Two endless tracks carry a 400 g toy over carpet and smooth floors; 200,000 are needed a year. Positions are in mm, x from the wheelbase's middle and z from the ground. The driven sprocket, at x 63.5, z 23.5, has 14 teeth with tips at radius 21.5, in two rings 3.2 apart. The idler, at x -63.5, z 19.8, is a pair of smooth discs of radius 17.8, with 13 between them. Three road wheels of radius 13.2, each with a groove 3.2 wide, stand at x 27.6, -1 and -29.6, z 18.4. There is no tensioner. The hull leaves 11 beside the track's middle plane. The sprocket gives 43 mN m running, of which the track may use only a small part for its own bending, and it must not come off in a turn on the spot.

With no tensioner the track has to pull itself tight, so I mould it as one loop in soft TPE of Shore 60 A, 1.4% short. The section is about 27 mm², and at 3.6 MPa modulus each run holds 1.4 N.

The band is 19 mm wide and 1.2 mm thick. Inside are 39 tapered lugs at 9.5 mm; stretched, they match the sprocket's 135 / 14 = 9.65 mm. They are 3.2 mm high, so the road wheels run on their tips, and 12 mm long, so they pass between the idler's discs.

A rib 6 mm high runs in the grooves of sprocket and road wheels and stops the track from walking off sideways. It bends edgewise at each end, so it is only 0.7 mm thick, and the lugs brace it. Chevron bars, 0.8 mm high and alternately long and short, give grip outside.

The loop is moulded as an oval, close to its running shape, and springs back toward those bends. That drag is to be tested.

The part in build123d (millimetres):

```python
"""Track, drawn lying on its side: x as in the brief, y up from the ground (the brief's z), and z across the track from its middle plane.
Chevron bars outside; inside, the guide rib with lugs on both sides of it.
Shore 60 A, stretched by 1.4% on the wheels. The loop springs back to its moulded bends, so a harder compound or a thicker rib would hold the drive back."""

from math import acos, degrees
from build123d import *

SIDES = (1, -1)
TRACK_WIDTH = 19
BAND = 1.2
TREAD = 0.8
LUGS, LUG_HEIGHT, LUG_FOOT, LUG_TIP, LUG_LENGTH = 39, 3.2, 4.9, 1.7, 12
GUIDE_HEIGHT, GUIDE_THICK = 6, 0.7  # the rib along the middle of the track, braced by the lugs
TREADS, STRETCH = 40, 0.9  # the track is drawn as moulded, so much smaller round sprocket and idler than it runs, which is its tension
BOW_R = 800  # the upper run bows up
SPROCKET_R = 21.5
IDLER_R, ROAD_R = 17.8, 13.2
WHEELBASE = 127
SPROCKET = (WHEELBASE / 2, SPROCKET_R + BAND + TREAD)
IDLER = (-WHEELBASE / 2, IDLER_R + BAND + TREAD)
ROAD_PITCH = 28.6
ROAD_MIDDLE = -1
ROAD_X = [ROAD_MIDDLE + k * ROAD_PITCH for k in (1, 0, -1)]


def track_line(out=0.0):
    """The band's inner face (x, y), moved outward: round the sprocket, back along the floor, round the idler and over the bow."""
    s, i = Vector(SPROCKET), Vector(IDLER)
    span, a, b = (i - s).length, BOW_R - SPROCKET_R, BOW_R - IDLER_R
    bow = s + (i - s).normalized().rotate(Axis.Z, degrees(acos((a * a + span * span - b * b) / (2 * a * span)))) * a
    rs, ri, rb = (r + out - STRETCH for r in (SPROCKET_R, IDLER_R, BOW_R))
    down = Vector(0, -1)
    top_s, top_i = s + (s - bow).normalized() * rs, i + (i - bow).normalized() * ri
    lower = [s + down * rs, *(Vector(x, BAND + TREAD - out) for x in (ROAD_X[0] + ROAD_R, ROAD_X[-1] - ROAD_R)), i + down * ri]
    return [Edge.make_three_point_arc(top_s, s + Vector(rs, 0), s + down * rs), *(Edge.make_line(a, b) for a, b in zip(lower, lower[1:])),
            Edge.make_three_point_arc(i + down * ri, i - Vector(ri, 0), top_i),
            Edge.make_three_point_arc(top_i, bow + ((s + i) / 2 - bow).normalized() * rb, top_s)]


def track_form(out, half):
    return Solid.extrude(Pos(0, 0, -half) * Face(Wire(track_line(out))), (0, 0, 2 * half))


def along_track(s):
    """The plane on the band's inner face, s from the top of the sprocket: x along the band, y across, z outward."""
    edges = track_line()
    s %= sum(e.length for e in edges)
    for edge in edges:
        if s <= edge.length:
            way = edge % (s / edge.length)
            return Plane(edge @ (s / edge.length), x_dir=way, z_dir=(-way.Y, way.X, 0))
        s -= edge.length


LUG_PITCH, TREAD_PITCH = (sum(e.length for e in track_line()) / count for count in (LUGS, TREADS))
LUG_START = (track_line()[0].length + SPROCKET[0] - ROAD_MIDDLE) % LUG_PITCH  # a lug lies under the middle road wheel


def tread_bar(start, middle, end, width):
    with BuildPart() as bar:
        with BuildSketch(Plane.XY.offset(-1.5)):
            SlotArc(Edge.make_three_point_arc(start, middle, end), width)
        extrude(amount=5)
    return bar.part


long_bars = [tread_bar((-5, 1.2 * k), (0.5, 4.8 * k), (3.4, 8.3 * k), 2) for k in SIDES]
short_bars = [tread_bar((-2.4, 3.4 * k), (0.2, 5 * k), (2.4, 7.3 * k), 2) for k in SIDES]
lug = Solid.make_loft([Wire.make_rect(length, width, Plane((0, 0, z))) for length, width, z in
                       ((LUG_FOOT + 0.4, LUG_LENGTH + 0.1, 0.45), (LUG_TIP, LUG_LENGTH - 0.7, -LUG_HEIGHT))], ruled=True)
places = [along_track(LUG_START + k * TREAD_PITCH) for k in range(TREADS)]
with BuildPart() as track:
    add(track_form(BAND, TRACK_WIDTH / 2))
    add([p.location * bar for k, p in enumerate(places) for bar in (long_bars[k % 2], short_bars[1 - k % 2])])
    add(track_form(BAND + TREAD, TRACK_WIDTH / 2), mode=Mode.INTERSECT)
    add(track_form(0, TRACK_WIDTH), mode=Mode.SUBTRACT)
    add(track_form(BAND / 2, GUIDE_THICK / 2) - track_form(-GUIDE_HEIGHT, GUIDE_THICK))
    with Locations(*[along_track(LUG_START + k * LUG_PITCH) for k in range(LUGS)]):
        add(lug)

result = track.part
```
